A lifting beam joins the two saddles that carry a railway axle. Its top plate is settled. Needed are the two upright webs below it, both alike.

- Datum: middle of the beam's length, y along it; depths from the top plate's underside.
- The top plate is 100 mm wide and 12 mm thick, with a 12 mm hole in its middle.
- The webs end against the saddles at y = ±255.5. The saddle's side plate there reaches only 51 mm below the top plate's underside.
- Each saddle presses down with 10 kN at y = ±287.5. Two cylinders, 63 mm across, push up under the plate at y = ±205 and stand between the webs.
- The lead of a switch in the plate's middle hangs 84 mm deep, and must get out sideways there.
- It works indoors, on a vehicle that runs over rail grooves.
- Yearly need: 40 webs.

Between the cylinders the beam sees a steady 10 kN x 82.5 mm = 0.83 kN m. Outside them there is shear as well, and the joint to the saddle. So the webs should be deep at the ends and can be shallow in the middle.

Each is laser cut from 8 mm S355 and welded under the plate's edge. The pair leaves 84 mm between them for the 63 mm cylinders.

The ends are 99 mm deep, from y = 195 outward, which stiffens the beam over the cylinders. Only their upper 51 mm meets the saddle and is welded to it; the 48 mm below hangs free. The weld is still enough: the joint sees 10 kN and 10 kN x 32 mm = 0.32 kN m, which a 4 mm throat on each web bears at about 95 MPa, even without the top plate's own weld. From y = 195 inward the lower edge slopes up to y = 150, and the middle is 50 mm deep. The switch's lead, 84 mm down, passes under it; a full-depth web would block the way.

With the top plate, the shallow part still has a second moment of about 617,000 mm⁴. Its lower edge is stressed to 57 MPa, far below the steel's yield.

The part in build123d (millimetres):

```python
"""Cross beam side."""

from functools import cache
from build123d import *

SADDLE_Y = 287.5
ROLLER_W = 21
SHIM = 1
CHEEK_T = 10
CHEEK_GAP = 2 * (ROLLER_W + SHIM)
SADDLE_W = CHEEK_GAP + 2 * CHEEK_T
CROSS_TOP = 396
CROSS_TOP_T = 12
CROSS_SIDE_T = 8
CROSS_BOTTOM = 285
CROSS_Y = SADDLE_Y - SADDLE_W / 2
RELIEF_TOP, RELIEF_Y = 334, (150, 195)


def both_sides(half):
    """A closed outline from its right half."""
    return [*half, *((-u, v) for u, v in reversed(half))]


def outline(points, mode=Mode.ADD):
    """A polygon in the current sketch, whichever way round its corners are listed."""
    area = sum(a[0] * b[1] - b[0] * a[1] for a, b in zip(points, [*points[1:], points[0]]))
    Polygon(*(points if area > 0 else points[::-1]), align=None, mode=mode)


@cache
def make_cross_side():
    """Web of the cross beam, relieved between the cylinders; origin at the middle of its foot, 99 below the top plate's underside, with X along the beam's y and Y up."""
    high = CROSS_TOP - CROSS_TOP_T - CROSS_BOTTOM
    with BuildPart() as web:
        with BuildSketch():
            outline(both_sides([(RELIEF_Y[0], RELIEF_TOP - CROSS_BOTTOM), (RELIEF_Y[1], 0), (CROSS_Y, 0), (CROSS_Y, high)]))
        extrude(amount=CROSS_SIDE_T)
    return web.part


result = make_cross_side()
```
